- The rim of the hand hole through which an adsorber column is loaded. It must seal ultra-pure nitrogen for years, then open for new media.
- Underneath: the square end of a 324 x 12.5 pipe, bore 299, welded on.
- On top: a flat cover 25 thick, held by sixteen M12 x 40 screws on a 355 circle.
- Between them: a metal C-ring, 309 outside, 301 inside, 3 high when clamped.
- Pressure 14 bar; up to 250 °C during regeneration.
- An insulating hood with a 396 bore goes over it.
- No pockets that hold dust or moisture, and no organic seals.
- 40 a year.

Pressure over the 309 mm seal pushes the cover up with 1.4 x 74,990 = 105 kN, or 6.6 kN a screw, before the ring's own seating force.

The screws pass 25 mm of cover and so enter 15 mm, 1.25 times their diameter. A 25 mm thick flange gives them that with room to spare, and its holes can be tapped right through, so they leave no blind bottoms to trap polishing acid.

The bore continues the pipe's 299 mm without a step, so media run in freely. A recess 309 mm across and 3 mm deep centres the ring and lets the faces close metal to metal. The outside is 390 mm, which leaves 11.5 mm beyond each thread.

It is turned from a forged 316L ring, so face and recess come from one setting, then drilled, tapped and electropolished.

CAD program (OpenSCAD, mm):

```openscad
// Fill flange.

$fn = 192;

// loading hand hole
fill_d = 324;
fill_wall = 12.5;
fill_flange = 390;
fill_flange_t = 25;
fill_circle = 355;
fill_bolts = 16;

ring_t = 3;
bolt = 12;
eps = 0.01;

fill_inner = fill_d - 2 * fill_wall;

module bolt_circle(d, count) {
    for (k = [0 : count - 1])
        rotate([0, 0, 360 * (k + 0.5) / count])
            translate([d / 2, 0, 0])
                children();
}

// holes: children, cut through the whole thickness
module disc(d, t) {
    difference() {
        cylinder(d = d, h = t);
        translate([0, 0, -eps])
            linear_extrude(t + 2 * eps)
                children();
    }
}

difference() {
    disc(fill_flange, fill_flange_t) {
        circle(d = fill_inner);
        bolt_circle(fill_circle, fill_bolts)
            circle(d = bolt, $fn = 96);
    }
    translate([0, 0, fill_flange_t - ring_t])
        cylinder(d = fill_inner + 10, h = ring_t + eps);
}
```
